In a small drawing machine, a 150 mm paper table turns on an upright 3 mm axle. This part holds the axle's two bushes beneath a 4 mm plywood deck. Heights are from the deck's underside, on the axle's line.

1. Both bushes have a 10 mm shank, 5 mm over its ribs, and an 8 mm flange. The upper one passes down through the deck, its flange on the deck's top face.
2. The lower bush enters from below, and its flange seats 20 mm down.
3. The two bushes must be in line.
4. A hand on the table's edge tips the axle with up to 370 N·mm, in any direction.
5. Legs stand 40 mm either side of the axle, across the deck.
6. Nothing may show on top of the deck.
7. Indoor use; 20,000 a year.

One 5 mm hole drilled right through seats both bushes, so they line up without any fitting. The block is 20 mm high, as the lower flange asks, 10 mm thick and 40 mm long.

The upper bush has 6 mm of its shank in the block and the lower one all 10, so their seats' centres lie 12 mm apart. The tipping load puts 370/12 = 31 N on each, about 1 MPa on the upper seat. Only 2.5 mm of wood is left either side of the hole, so the grain runs along the block's length and those thin walls bend along it, not across.

The strip's 0.5 mm edge radii leave 9 mm of the 10 mm thickness to glue, and across it the top face sees 370/540 = 0.7 MPa. Two 3 mm dowels, 12 mm either side of the hole, place the block and help the glue; their holes are 8 mm deep. Pine strip, sawn to length, needs only one drilling jig for bush hole and dowels.

CAD program (build123d, mm):

```python
"""Bearing block, upright as fitted. Z is the axle's line, and z = 0 is the block's lower face, 20 mm below the deck's underside."""

from math import radians, tan
from build123d import *

STRIP_W, STRIP_T, BLOCK_L = 20, 10, 40
STRIP_EDGE_R = 0.5
DOWEL_D = 3
DOWEL_HOLE_DEPTH = 8
BEARING_DOWEL_PITCH = 24
DRILL_POINT = 118
BUSH_SEAT_D = 5


def turned(*outline):
    """The solid that an outline of (radius, z) points sweeps about Z."""
    with BuildPart() as body:
        with BuildSketch(Plane.XZ):
            Polygon(*outline, align=None)
        revolve(axis=Axis.Z)
    return body.part


def dowel_hole(depth=DOWEL_HOLE_DEPTH):
    """A drilled hole that runs down from z = 0 and ends in the drill's point."""
    r = DOWEL_D / 2
    return turned((0, 0), (0, -depth - r / tan(radians(DRILL_POINT / 2))), (r, -depth), (r, 0))


with BuildPart() as block:
    with BuildSketch(Plane.XZ):
        RectangleRounded(STRIP_T, STRIP_W, STRIP_EDGE_R, align=(Align.CENTER, Align.MIN))
    extrude(amount=BLOCK_L / 2, both=True)
    Hole(BUSH_SEAT_D / 2)
    with Locations(*[(0, side * BEARING_DOWEL_PITCH / 2, STRIP_W) for side in (-1, 1)]):
        add(dowel_hole(), mode=Mode.SUBTRACT)

result = block.part
```
